A corrugated hose brings all leads to an X-ray head, and its pull, about 100 N as the head moves, must not reach the plastic cover. Design what anchors the hose's gland to the metal inside. Datum: tube centre; x points to the hose, z runs along the tube.
- Gland: M63 thread, centred at y 22, z 0, with a 74 mm flange outside and a lock nut 6 mm thick inside.
- The cover's inner wall is at x 117. A 76 mm opening in it lets the gland's flange through.
- Two clamp rings at z ±78, each 20 mm wide, have ears with a flat face at y 44, ending at x 105. An M6 screw at x 94 comes through each, its nut on that face.
- The tube itself has a radius of 80 mm.
- 60 a year.

The clamp rings' own screws can hold the part, so it needs no fixing of its own: a 3 mm steel plate, laser-cut, with two bent tabs that lie under the ear nuts.

The plate stands at x 113.5 to 116.5, half a millimetre inside the cover, and has a 63.5 mm hole for the gland. Two arms run from there to z ±88, where the tabs turn inward along the ears. Each tab is 26 mm wide with a 6.6 mm hole. A notch beside each bend lets the tab fold without tearing the plate.

The weakest section runs across the gland hole, where 88 - 63.5 = 24.5 mm of steel is left. With 50 N going to each ear, the moment there is 50 x 78 = 3,900 N mm, and the stress 3,900/(24.5 x 3²/6) = 106 MPa. DC01 yields above 140 MPa, and the clamped gland stiffens that spot further.

The part in CadQuery (millimetres):

```python
"""Gland plate."""

import math
import cadquery as cq

SHELL = 3
SADDLE_Z = 78
SADDLE_T = 20
SADDLE_EAR = 94
HEAD_W = 240
GLAND_Y = 22
GLAND_PLATE_T = 3
BOTH = (-1, 1)
CLEAR = {3: 3.4, 4: 4.5, 5: 5.5, 6: 6.6, 8: 9, 10: 11, 12: 12.5}


def flange(face, bend, tip, start, length, t):
    """A square bend and its leg. The bend begins at (face, bend) on the inside face, and the leg ends at x = tip."""
    x, k = face - t, t * math.sqrt(0.5)  # the bend's centre is (x, bend)
    return (
        cq.Workplane("XY", origin=(0, 0, start))
        .moveTo(tip, bend + t)
        .lineTo(x, bend + t)
        .threePointArc((x + k, bend + k), (face, bend))
        .lineTo(face + t, bend)
        .threePointArc((x + 2 * k, bend + 2 * k), (x, bend + 2 * t))
        .lineTo(tip, bend + 2 * t)
        .close()
        .extrude(length)
    )


GLAND_SEAT = HEAD_W / 2 - SHELL - 0.5


def make_gland_plate():
    t, face, bend, end = GLAND_PLATE_T, GLAND_SEAT - GLAND_PLATE_T, 44 - GLAND_PLATE_T, SADDLE_Z + SADDLE_T / 2
    ear = end - SADDLE_T - 6
    half = [
        (GLAND_Y - 44, 40),
        (GLAND_Y - 10, end),
        (bend, end),
        (bend, ear),
        (bend - 6, ear),
        (bend - 6, 52),
        (GLAND_Y + 44, 40),
    ]
    plate = (
        cq.Workplane("YZ", origin=(face, 0, 0))
        .polyline(half + [(u, -v) for u, v in half[::-1]])
        .close()
        .extrude(t)
        .edges("|X")
        .edges("<Y or >>Y[1] or >Y")  # the six outer corners
        .fillet(10)
    )

    leg = flange(face, bend, SADDLE_EAR - 7, ear, end - ear, t)
    plate = plate.union(leg).union(leg.mirror("XY"))

    bore = cq.Workplane("YZ", origin=(face, GLAND_Y, 0)).circle(63.5 / 2).extrude(t)
    screws = (
        cq.Workplane("XZ", origin=(SADDLE_EAR, bend + 2 * t, 0))
        .pushPoints([(0, s * SADDLE_Z) for s in BOTH])
        .circle(CLEAR[6] / 2)
        .extrude(t)
    )
    return plate.cut(bore).cut(screws)


result = make_gland_plate()
```
